A clear hood arches over the eyes of a robot's round head and completes its outline, while the eyes stay visible from the side.

Datum: the centre of the head's sphere, radius 225 mm.
- Behind: a flat upright brow, its front 32 mm behind the centre.
- Below: a face that slopes down forwards at 28.3 degrees from level. It meets the brow 101 mm above the centre, in a rounded inner corner of 10 mm radius.
- Eyes: 77 mm discs on the brow, 108 mm to each side and 145 up, standing 15 mm forward.
- Above: a camera housing lies across the top, its underside hollowed to 225 mm radius.
- The hood may reach 60 mm in front of the centre at most.
- It is bonded to the brow, and must survive cleaning and a knock by hand.
- 20 a year.

It has to be clear and curved both ways, so I vacuum-form it from 4 mm clear acrylic. Down to the sloping face the sheet stretches to 1.5 times its area, so it ends up about 2.7 thick on average; the program draws 3. The form is a plain part of a sphere, cheap enough for 20 a year.

The outer radius is 224.85 mm, which carries on the head's outline but leaves only 0.15 mm under a camera housing hollowed to 225 mm. That gap is too small: a forming of this size is true to about 0.5 mm only, so the housing could land on the hood and strain it when it is screwed down. I therefore ask the housing's designer to hollow its underside to 226 mm radius in front of the brow, which leaves 1.15 mm. Inside, eyes 77 mm across are too close as well: at the brow their outer edges reach √(108² + 145²) + 38.5 = 219.3 mm from the middle of the head, and the hood begins at 219.7. I ask the eyes' designer to make them 75 mm across, which leaves 1.4 mm. The hood is drawn to suit both changes, but neither is made yet. Until they are, the gaps stay at 0.15 and 0.4 mm, less than the forming can hold, so neither the housing nor the eyes may be made before they are changed. The forming is sawn to a band that runs from the brow to 45 mm in front of the centre. That is well past the eyes, whose fronts lie 17 mm behind it.

The two ends must stand on the sloping face. They are milled to its 28.3 degrees with the piece on an angle plate. In the corner between slope and brow the face is rounded, and a sharp end would ride up on it. The last 4.5 mm of each end therefore rise 30 degrees more steeply.

CAD program (CadQuery, mm):

```python
"""Visor. The origin lies on the floor, the head's centre 1098 above it (DOME_Z); z points up and y backwards."""

import math
import cadquery as cq

WALL = 3
GLUE = 0.15
BODY_R = 225
SKIRT_W = 536
DOME_Z = 1098
FACE_Y = 32
FACE_Z = 1199
FACE_TILT = 28.3
VISOR_R, VISOR_Y, VISOR_RELIEF, VISOR_BEVEL = BODY_R - GLUE, -45, 4.5, 30
CREST_Z = 1370


def visor_end():
    """The visor's lower edge seen from the side, as y and z: along the slope, then clear of the face's bend."""
    rise = math.tan(math.radians(FACE_TILT))
    return [(VISOR_Y, FACE_Z + (VISOR_Y - FACE_Y) * rise), (FACE_Y - VISOR_RELIEF, FACE_Z - VISOR_RELIEF * rise),
            (FACE_Y, FACE_Z + VISOR_RELIEF * (math.tan(math.radians(FACE_TILT + VISOR_BEVEL)) - rise))]


glue_gap = (
    cq.Workplane("YZ")
    .center(FACE_Y, FACE_Z)
    .rect(2 * GLUE, 2 * BODY_R)
    .extrude(SKIRT_W, both=True)
)
dome = cq.Plane(origin=(0, 0, DOME_Z), xDir=(0, 0, -1), normal=(0, -1, 0))

visor = (
    cq.Workplane("YZ")
    .polyline([*visor_end(), (FACE_Y, CREST_Z), (VISOR_Y, CREST_Z)])
    .close()
    .extrude(SKIRT_W, both=True)
    .cut(glue_gap)
    .intersect(cq.Workplane(dome).sphere(VISOR_R))
    .cut(cq.Workplane(dome).sphere(VISOR_R - WALL))
)

result = visor
```
